One side post of a gate that carries a welding robot over a table. Datum: the middle of its lower end.

- A bracket plate is welded to its inner face, 50 mm from the axis, from 15 mm below the datum to 175 mm above. It holds the post to the table.
- At the top it joins a 100 x 100 x 8 mm square tube that leans inward at 45 degrees. The centre lines meet 1,350 mm above the datum.
- A fore-and-aft moment of 200 N m may tilt the top by no more than 0.4 mrad. An emergency stop brings 500 N m.
- Holders for cable and hose fix with pairs of 12 mm holes, 50 mm apart. They are wanted every 100 mm from 230 to 630 mm up, on the front, rear and outer faces.
- Indoor welding shop. We need 120 a year.

Stiffness decides the section. Above the bracket 1,175 mm of post is free. In 100 x 100 x 8 tube, with 3.93 million mm⁴, 200 N m tilts the top 0.28 mrad. A 4 mm wall would give 0.49 and fail. The section also matches the leaning tube, so the butt weld joins wall to wall all round.

It is S355 tube, sawn square at the foot and at 22.5 degrees at the top, half of the turn, so both cut faces are the same size. The outer side is the longer one.

Thirty 12 mm holes, ten to a face, are drilled in a jig before welding. The inner face stays whole. Through a row of holes the stop moment gives about 8 MPa, so they cost no strength that matters.

The part in FreeCAD (millimetres):

```python
"""Upright."""

import math

import FreeCAD as App
import Part
from FreeCAD import Vector

GRID = 100
TUBE = 100
GATE_WALL, GATE_R = 8, 12  # hot-finished
BEAM_Z = 2200
KNEE = 150
MITRE = 22.5
UPRIGHT_Z = 700
UPRIGHT_L = BEAM_Z - KNEE - UPRIGHT_Z
ROW_HOLE, ROW_PAIR, ROW_FIRST, ROWS = 12, 50, 230, 5


def rounded_bar(side, radius, z, length):
    """Solid square bar on the z axis with rounded long edges."""
    bar = Part.makeBox(side, side, length, Vector(-side / 2, -side / 2, z))
    long_edges = [e for e in bar.Edges if abs(e.Vertexes[0].Z - e.Vertexes[1].Z) > length / 2]
    return bar.makeFillet(radius, long_edges)


def tube(length, start=0.0, end=0.0, side=TUBE, thickness=GATE_WALL, radius=GATE_R):
    """Square tube from z = 0 to length on its centre line; a mitre makes the +x side the longer one."""
    outer = rounded_bar(side, radius, -side, length + 2 * side)
    inner = rounded_bar(side - 2 * thickness, radius - thickness, -side, length + 2 * side)
    low = side * math.tan(math.radians(start))
    high = side * math.tan(math.radians(end))
    side_view = Part.makePolygon([
        Vector(-side, -side, low),
        Vector(side, -side, -low),
        Vector(side, -side, length + high),
        Vector(-side, -side, length - high),
        Vector(-side, -side, low),
    ])
    envelope = Part.Face(side_view).extrude(Vector(0, 2 * side, 0))
    return outer.cut(inner).common(envelope)


UPRIGHT_HOLES = [(across, ROW_FIRST + row * GRID) for row in range(ROWS) for across in (-ROW_PAIR / 2, ROW_PAIR / 2)]

upright = tube(UPRIGHT_L, end=MITRE)

# front and rear faces
upright = upright.cut([
    Part.makeCylinder(ROW_HOLE / 2, 2 * TUBE, Vector(across, -TUBE, z), Vector(0, 1, 0))
    for across, z in UPRIGHT_HOLES
])

# outer face
upright = upright.cut([
    Part.makeCylinder(ROW_HOLE / 2, TUBE, Vector(0, across, z), Vector(1, 0, 0))
    for across, z in UPRIGHT_HOLES
])

result = upright
Part.show(result)
```
